Two M4 bolts, 25 mm apart, clamp a motor's saddle across a thin aluminium tube of 28 mm bore, and each pulls with up to 2.5 kN. This piece stands inside the tube round one bolt and keeps the tube from being flattened. It is carried into place by a plastic end cap whose pockets are cut to suit it. Motor wires and an antenna cable run past on both sides, their nearest faces 6.6 mm from the tube's centreline. At two to an arm and six arms to a craft, the maker needs 1,200 a year.

The post works in plain compression. An 8 x 8 mm section with a 4.5 mm hole for the bolt leaves 48 mm², so 2.5 kN gives 52 MPa, far below the 276 MPa yield of 6061-T6. At 8 mm wide it also stays 2.6 mm clear of the wires on each side.

Its ends are crowned to a 27.8 mm circle, which follows the 28 mm bore. Flat ends would touch the tube only along two edges and dent it. The 0.2 mm of play lets the post slide in with the cap; the tube wall closes that gap when the bolt is tightened.

The crowned outline is milled from flat bar, then faced to width. The long hole is drilled in a jig to keep it central.

CAD program (CadQuery, mm):

```python
"""Crush post. Lies along x; its ends are crowned to the tube's bore, which runs along z."""

import cadquery as cq

CLEAR = {2: 2.4, 2.5: 2.9, 3: 3.4, 4: 4.5, 5: 5.5}  # clearance holes
TUBE_D = 30
TUBE_WALL = 1
CRUSH_W, CRUSH_D = 8, TUBE_D - 2 * TUBE_WALL - 0.2  # a post inside the tube takes each seat bolt's pull

post = (
    cq.Workplane("XY")
    .circle(CRUSH_D / 2)
    .extrude(CRUSH_W / 2, both=True)
    .intersect(cq.Workplane("XY").box(TUBE_D, CRUSH_W, TUBE_D))
    .cut(cq.Workplane("YZ").circle(CLEAR[4] / 2).extrude(TUBE_D / 2, both=True))
)

result = post
```
